This stub closes the driven end of a conveyor roller and turns with it. Take the end of the roller's tube as datum, outward positive. The tube is steel, 70 mm outside, tapering to 69 at this end, and 64.4 inside, with its bore finished for 21 mm. A ball bearing, 17 x 35 x 10, sits from 7 to 17 mm in a block that reaches to 47 and leaves a 20 mm passage behind the bearing. A chain sprocket with a 15 mm bore and a 5 mm keyway has its teeth at 69 mm and its hub out to 91; its pitch radius is 22.9 mm. The drive gives 9 N·m, 14 at peak, in steady running. Sixty a year.

At peak the chain pulls with 14 / 0.0229 = 611 N. The weakest place is where the shaft drops to 15 mm, just outside the bearing, 51 mm from the sprocket: 611 x 51 / 331 mm³ = 94 MPa, or about 100 with the torque. The pull stands still while the shaft turns, so this bending reverses at every turn. Mild steel S235 bears about 180 MPa of that on a smooth bar, but only some 90 at a turned step with a 0.5 mm radius. Running at 9 N·m makes 393 x 51 / 331 = 61 MPa, so S235 is enough; the peak's 94 lies at the limit, and may come only briefly, as at a start. The model draws the corner at the foot of this step sharp: it must be turned with the 0.5 mm radius.

The stub is turned from one bar, so the bearing seat runs true to the plug. The plug is 20 mm long and 0.06 mm larger than the tube's bore. That presses with about 13 MPa, and friction holds 13 x 3800 x 0.12 x 0.032 = 190 N·m, far above the drive's torque, so neither weld nor pin is needed.

A 22 mm collar runs out to 7 mm and sets the bearing's place against its inner ring. The 17 mm seat follows to 18 mm, then 15 mm out to 93, just past the sprocket's hub. The key seat is 5 wide, 3 deep and 20 long, and starts level with the sprocket's teeth.

The model, in build123d:

```python
"""Drive journal."""

from build123d import *

CUT = Mode.SUBTRACT
LEAD_IN = 0.5
CONVEYOR_W = 930
PROFILE_W = 40
GAP = CONVEYOR_W - 2 * PROFILE_W
ROLLER_L = 836
JOURNAL_D = 17
SPROCKET_BORE = 15
ROLLER_BORE = 64.4
PLUG_L = 20
PLUG_FIT = 0.06
ROLLER_END = (GAP - ROLLER_L) / 2
CHAIN_Y = 952


def spin(points, mode=Mode.ADD):
    """A half section of (radius, z), turned about z."""
    with BuildSketch(Plane.XZ) as section:
        Polygon(*points, align=None)
    revolve(section.sketch, Axis.Z, mode=mode)


def stepped(start, *steps, edge=LEAD_IN):
    """A shaft along z of (diameter, end) steps, with a chamfer on each outer corner."""
    points = [(0, start)]
    for k, (d, end) in enumerate(steps):
        before, after = steps[k - 1][0] if k else 0, steps[k + 1][0] if k + 1 < len(steps) else 0
        points += [(d / 2 - edge, start), (d / 2, start + edge)] if d > before + 2 * edge else [(d / 2, start)]
        points += [(d / 2, end - edge), (d / 2 - edge, end)] if d > after + 2 * edge else [(d / 2, end)]
        start = end
    spin(points + [(0, start)])


def journal(end):
    """z = 0 at the tube's end."""
    stepped(-PLUG_L, (ROLLER_BORE + PLUG_FIT, 0), (22, ROLLER_END), (JOURNAL_D, ROLLER_END + 11), (SPROCKET_BORE, end))


sprocket = CHAIN_Y - CONVEYOR_W / 2 - ROLLER_L / 2
with BuildPart() as stub:
    journal(sprocket + 24)
    with BuildSketch(Plane.YZ.offset(SPROCKET_BORE / 2 - 3)):  # DIN 6885 key 5 x 5 x 20
        with Locations((0, sprocket + 10)):
            SlotOverall(20, 5, rotation=90)
    extrude(amount=5, mode=CUT)

result = stub.part
```
